An autopilot needs a flat place of its own above a drone's centre plate. Datum: the middle of the aircraft, y along the flight direction.

The unit is 44 mm wide in x, 94 mm long and weighs 73 g; it is stuck down on foam tape. Its plugs stand 2 mm out of the long sides. Seven thin signal leads leave these sides within 13 mm of the middle, turn down past the unit and go through to the plate below. Four M3 spacers at (±18, ±52) carry the part 10 mm above that plate.

Loads are small, but the part must stay flat, add little weight and not short a loose contact. It lies under a cover and sees damp air. 100 a year.

With 73 g to carry, the choice is about weight and insulation. Phenolic laminate, 2 mm thick, is stiff enough over spacers 36 x 104 mm apart, weighs about half as much as aluminium of the same size, and does not conduct if a plug's contact touches it. It routes cleanly from sheet, with no tool to pay for.

I make it 72 x 114 mm with 6 mm corners. That leaves room round the autopilot and about 3.5 mm of material beyond the screw holes at each end.

The leads need a way down close to their plugs. A slot along each side, 40 x 8 mm, is centred 27 mm from the middle. It starts 1 mm outside the autopilot's case and is long enough for all the leads, so they drop through without reaching round the edge. Four 3.1 mm holes fit the M3 screws closely and place the deck.

The model, in build123d:

```python
"""Deck."""

from build123d import *

M3_CLOSE = 3.1
PLATE_T = 2
STANDOFF_AT = (18, 52)
DECK_SIZE = (72, 114)
DECK_R = 6
DECK_SLOT_X = 27
DECK_SLOT = (40, 8)


def fourfold(*points):
    """Each point with its mirror images about x and y."""
    return list(dict.fromkeys((sx * x, sy * y) for x, y in points for sx in (1, -1) for sy in (1, -1)))


STANDOFFS = fourfold(STANDOFF_AT)

with BuildPart() as deck:
    with BuildSketch():
        RectangleRounded(*DECK_SIZE, DECK_R)
        with Locations(*fourfold((DECK_SLOT_X, 0))):
            SlotOverall(*DECK_SLOT, rotation=90, mode=Mode.SUBTRACT)
        with Locations(*STANDOFFS):
            Circle(M3_CLOSE / 2, mode=Mode.SUBTRACT)
    extrude(amount=PLATE_T)

result = deck.part
```
